On the left of a robot's 27 inch screen, one rail must join screen, bezel and back to the upright; 3,600 a year. Datum: midway between the uprights' centre lines, at deck level; x to the right, v to the rear, w up along the uprights, mm.
- Upright: face at x −198, M4 threads at v 0, w 180, 350, 540, 715.
- Screen: back at v −20, M4 threads at x −165, w 240 and 620.
- Bezel, and the filler above it: boss tips at v −20, x −187, w 205, 400, 660 (bezel) and 752 (filler), for 2.9 mm screws driven from the rear.
- Back cover: inner face at v 37, M4 screws at x −187, w 160, 440, 768.

The uprights' spacing varies, so allow the screen 2 mm of sideways shift each way. The rail carries 35 N, half the screen unit. Free height is w 121 to 781. Dry, indoors.

Three planes have to be joined: upright, screen and back cover. A channel bent from 1.5 mm galvanised sheet offers one face to each, and is stiff along its 651 mm. Four M4 screws share 35 N, so thin sheet is ample.

The web lies on the upright with round holes, which fix the height. The front flange reaches to x −156, beyond the screen's threads; the rear one only to x −178, so the way to the screen's screws stays open.

All holes in the front flange are slots that give 2 mm each way sideways. They take up the scatter in the uprights' spacing, and screen and bezel can be centred.

The bezel's screws sit inside the channel, so the rear flange has a 7.5 mm hole opposite each: screw and driver pass through it. The back cover's M4 threads are clinch nuts, because 1.5 mm sheet is too thin to tap for a cover that is opened often.

The part in build123d (millimetres):

```python
"""Left rail."""

import math
from build123d import *

SIDES = (1, -1)
INNER_X = 198
BACK_V = 37
PANEL_BACK = -20
PANEL_BOLT = 165
PANEL_BOLT_W = (240, 620)
RAIL_T, RAIL_ENDS, RAIL_BOLT_W, BEZEL_BOSS_W, FILLER_BOSS_W = 1.5, (126, 777), (180, 350, 540, 715), (205, 400, 660), 752
EDGE_X = 187
BACK_SCREW_W = (160, 440, 768)
CLEAR = {2.5: 2.9, 3: 3.4, 4: 4.5, 5: 5.5, 6: 6.6, 8: 9}
CLINCH = {2.5: (4.2, 6.3, 1.5), 4: (5.4, 7.9, 2), 5: (6.4, 8.7, 2)}  # hole, body and height of a self-clinching nut
FLOAT = 2  # each way, in the slots that take up the scatter in the uprights' spacing
UP = (Align.CENTER, Align.CENTER, Align.MIN)
CUT = Mode.SUBTRACT
X = Vector(1, 0, 0)
Y = Vector(0, 1, 0)


def tan(degrees):
    return math.tan(math.radians(degrees))


def facing(point, direction):
    """A place whose z axis points along direction."""
    return Location(Plane(origin=point, z_dir=direction))


def oblong(width, height, radius=0, at=(0, 0)):
    """A rectangle with round corners, or a slot if the radius is half its height."""
    with BuildSketch() as sketch:
        with Locations(at):
            if 2 * radius >= min(width, height):
                SlotOverall(max(width, height), min(width, height), rotation=90 * (height > width))
            elif radius:
                RectangleRounded(width, height, radius)
            else:
                Rectangle(width, height)
    return sketch.sketch.face()


def folded(points, thickness, inside=1.0):
    """The section of a bent sheet about its middle line; the inside radius is given in thicknesses."""
    with BuildSketch() as sketch:
        with BuildLine():
            FilletPolyline(*points, radius=(inside + 0.5) * thickness)
        trace(line_width=thickness)
    return sketch.sketch.face()


def pegs(places, d, length, draft=0.0, mode=Mode.ADD):
    """Round bosses or holes that start d across at each place and run along its z axis, widening by draft."""
    with Locations(*places):
        if draft:
            Cone(d / 2, d / 2 + length * tan(draft), length, align=UP, mode=mode)
        else:
            Cylinder(d / 2, length, align=UP, mode=mode)


def holes(places, d, depth):
    pegs(places, d, depth, mode=CUT)


def slots(places, way, d, depth, play=FLOAT):
    """Holes that let a screw float by play each way along way."""
    for place in places:
        extrude(Plane(place.position, x_dir=way, z_dir=Plane(place).z_dir) * oblong(d + 2 * play, d, d), amount=depth, mode=CUT)


def at_y(points, y, direction=Y):
    return [facing((x, y, z), direction) for x, z in points]


def at_x(points, x, direction=X):
    return [facing((x, y, z), direction) for y, z in points]


RAIL_SCREWS = [(0, w) for w in RAIL_BOLT_W]
PANEL_BOLTS = [(s * PANEL_BOLT, w) for s in SIDES for w in PANEL_BOLT_W]
BACK_SCREWS = [(s * EDGE_X, w) for s in SIDES for w in BACK_SCREW_W]


def make_right_rail():
    low, high = RAIL_ENDS
    web, front, rear = INNER_X - RAIL_T / 2, PANEL_BACK + RAIL_T / 2, BACK_V - RAIL_T / 2
    small = [(EDGE_X, w) for w in (*BEZEL_BOSS_W, FILLER_BOSS_W)]
    with BuildPart() as part:
        extrude(Pos(0, 0, low) * folded([(PANEL_BOLT - 9, front), (web, front), (web, rear), (EDGE_X - 9, rear)], RAIL_T), amount=high - low)
        holes(at_x(RAIL_SCREWS, INNER_X, -X), CLEAR[4], RAIL_T)
        slots(at_y(PANEL_BOLTS[:2], PANEL_BACK), X, CLEAR[4], RAIL_T)
        slots(at_y(small, PANEL_BACK), X, CLEAR[3], RAIL_T)
        holes(at_y(small, BACK_V, -Y), 7.5, RAIL_T)  # the driver reaches the bezel's screws through these
        holes(at_y(BACK_SCREWS[:3], BACK_V, -Y), CLINCH[4][0], RAIL_T)
    return part.part


with BuildPart() as part:
    mirror(make_right_rail(), about=Plane.YZ)

result = part.part
```
